This panel frames the door opening at the back of a small brass clock. Datum: the case floor, on the centre line, seen from the front.

- Two columns hold it in 2.4 mm grooves whose bottoms are 78 mm apart. The ceiling is 118 mm up.
- The door behind is 66 mm wide, its face 1.6 mm behind the grooves' mid-plane.
- The door's latch turns about a point 24 mm left and 59 mm up. Its blade lies 1.3 mm in front of the mid-plane and must hook behind the panel. It reaches 9.5 mm sideways when shut and 3.5 mm when open.
- The movement leaves downward with the floor. Its 12 mm knobs at (0, 78.3) and (−18.9, 41.2), and a key reaching 14 mm round (3.3, 44.1), stand in the panel's plane.
- A 7 mm adjuster at (0, 104.8) must take a spanner.

Light finger loads only. Yearly need: 10,000.

Since the knobs leave downward through the panel's own plane, the opening cannot be a closed window. The panel becomes an upturned U, open to the floor.

Its outline is 77.4 × 117.4 mm, 0.6 mm less than the room each way, so it slides into the grooves without fitting. It is 2 mm thick. That leaves 0.4 mm in the groove and 0.3 mm before the latch blade.

The latch settles the opening's width. The edge must lie between 27.5 mm (blade open) and 33.5 mm (blade shut) from the centre. At 29 mm the open blade clears by 1.5 mm and the shut one overlaps by 4.5 mm. The opening is thus 58 mm wide, and the door covers it by 4 mm a side.

The opening rises to 110.7 mm, 2.4 mm above the adjuster's head. A 6.7 mm bar joins the two 9.7 mm legs, with 4 mm radii inside. Brass sheet is blanked in one stroke, polished and lacquered.

The part in FreeCAD (millimetres):

```python
"""Back panel. Open to the floor, so that key and knobs pass when the case is taken off.

The origin is the middle of the outline on the rear face, 58.7 mm above the case floor; y runs up and z to the front.
"""

import FreeCAD as App
import Part
from FreeCAD import Vector

FLOOR_Z = 30.5
CEILING_Z = 148.5
ROOM = CEILING_Z - FLOOR_Z
COLUMN_X = 42.5
PANE_T = 2
PANE_PLAY = 0.6
GROOVE_R = 3.5
OPENING = (58, 111)

width = 2 * (COLUMN_X - GROOVE_R) - PANE_PLAY
height = ROOM - PANE_PLAY
pane = Part.makeBox(width, height, PANE_T, Vector(-width / 2, -height / 2, 0))

opening = Part.makeBox(
    OPENING[0],
    2 * OPENING[1],
    PANE_T,
    Vector(-OPENING[0] / 2, -ROOM / 2 - OPENING[1], 0),
)
upright = [e for e in opening.Edges if e.BoundBox.ZLength > PANE_T / 2]
opening = opening.makeFillet(4, upright)

result = pane.cut(opening)
Part.show(result)
```
